Four identical posts carry the upper half of a hospital delivery robot; please design one. It works indoors, and we need 2,400 a year.

Heights count from the top of the chassis plate it stands on. That plate is 5 mm thick and has a 6.6 mm hole on the post's axis for an M6 × 16 screw from below. The deck plate rests on the post at 130 mm; it is 4 mm thick, with a 12.2 mm hole. On top of it stands a foot of the cabin, with a socket 12.2 mm across and 3.5 mm deep in its underside. An M6 screw comes down through the foot, and its tip ends at 125 mm. Deck and cabin must find their place by themselves when they are lowered on.

Each post carries about 115 N with the robot loaded, and a sideways push on the cabin adds or takes away 190 N. The battery leaves 15 mm round the axis.

The loads are light: 305 N down at most, and less than 190 N up. Clamping and locating set the sizes. I use 18 mm drawn aluminium bar, sawn, then faced and tapped at each end on a lathe. Its 9 mm radius stays 6 mm clear of the battery.

The body is 130 mm long. A 12 mm spigot rises 7 mm above it: 4 mm fill the deck plate's hole and 3 mm enter the cabin's foot. One turned diameter thus centres both parts, with 0.2 mm play. The 6.6 mm hole in the chassis plate, though, lets a post stand 0.3 mm off its place, and the spigot allows only 0.1 mm each way. So leave the four lower screws finger-tight until the deck plate is on: its holes push the posts into line, and then the screws are tightened from below. The shoulder round the spigot carries the deck plate; 6 kN from the M6 screw presses on it with about 6,000/138 = 43.5 MPa.

Both ends have M6 threads 20 mm deep. The upper screw reaches 12 mm into its thread, two diameters, which suits aluminium; the lower one reaches 11 mm.

The part in build123d (millimetres):

```python
"""Base post."""

import math
from build123d import *

SKIRT_Z = 28
POST_D = 18
DECK_Z = 158
DECK_T = 4
SPIGOT_D = 12
SPIGOT_LAP = 3


def peg(at, way, d, length, draft=0):
    """A boss or core pin, d across where it starts; it grows by the draft."""
    plane = Plane(at, z_dir=way)
    return Solid.make_cone(d / 2, d / 2 + length * math.tan(math.radians(draft)), length, plane) if draft else Solid.make_cylinder(d / 2, length, plane)


def blind(at, way, thread, deep, drilled, core):
    """A blind hole that is tapped or reamed."""
    return peg(at, way, thread, deep).fuse(peg(at, way, core, drilled))


def turned(outline):
    """A round piece about Z from its half section of (radius, z)."""
    with BuildPart() as piece:
        with BuildSketch(Plane.XZ):
            Polygon(*outline, align=None)
        revolve(axis=Axis.Z)
    return piece.part


def stepped(*steps, edge=0.5):
    """The outside of a shaft, from (diameter, from, to) steps; both ends are chamfered."""
    line = [p for d, z0, z1 in steps for p in ((d / 2, z0), (d / 2, z1))]
    (r0, z0), (r1, z1) = line[0], line[-1]
    return [(r0 - edge, z0), (r0, z0 + edge), *line[1:-1], (r1, z1 - edge), (r1 - edge, z1)]


POST_L = DECK_Z - SKIRT_Z
POST_OUTSIDE, POST_THREAD = stepped((POST_D, 0, POST_L), (SPIGOT_D, POST_L, POST_L + DECK_T + SPIGOT_LAP)), (6, 20, 23, 5)
outside = POST_OUTSIDE
thread = POST_THREAD

z0, z1 = outside[0][1], outside[-1][1]
with BuildPart() as piece:
    add(turned([(0, z0), *outside, (0, z1)]))
    if thread:
        add([blind((0, 0, z), (0, 0, way), *thread) for z, way in ((z0, 1), (z1, -1))], mode=Mode.SUBTRACT)

result = piece.part
```
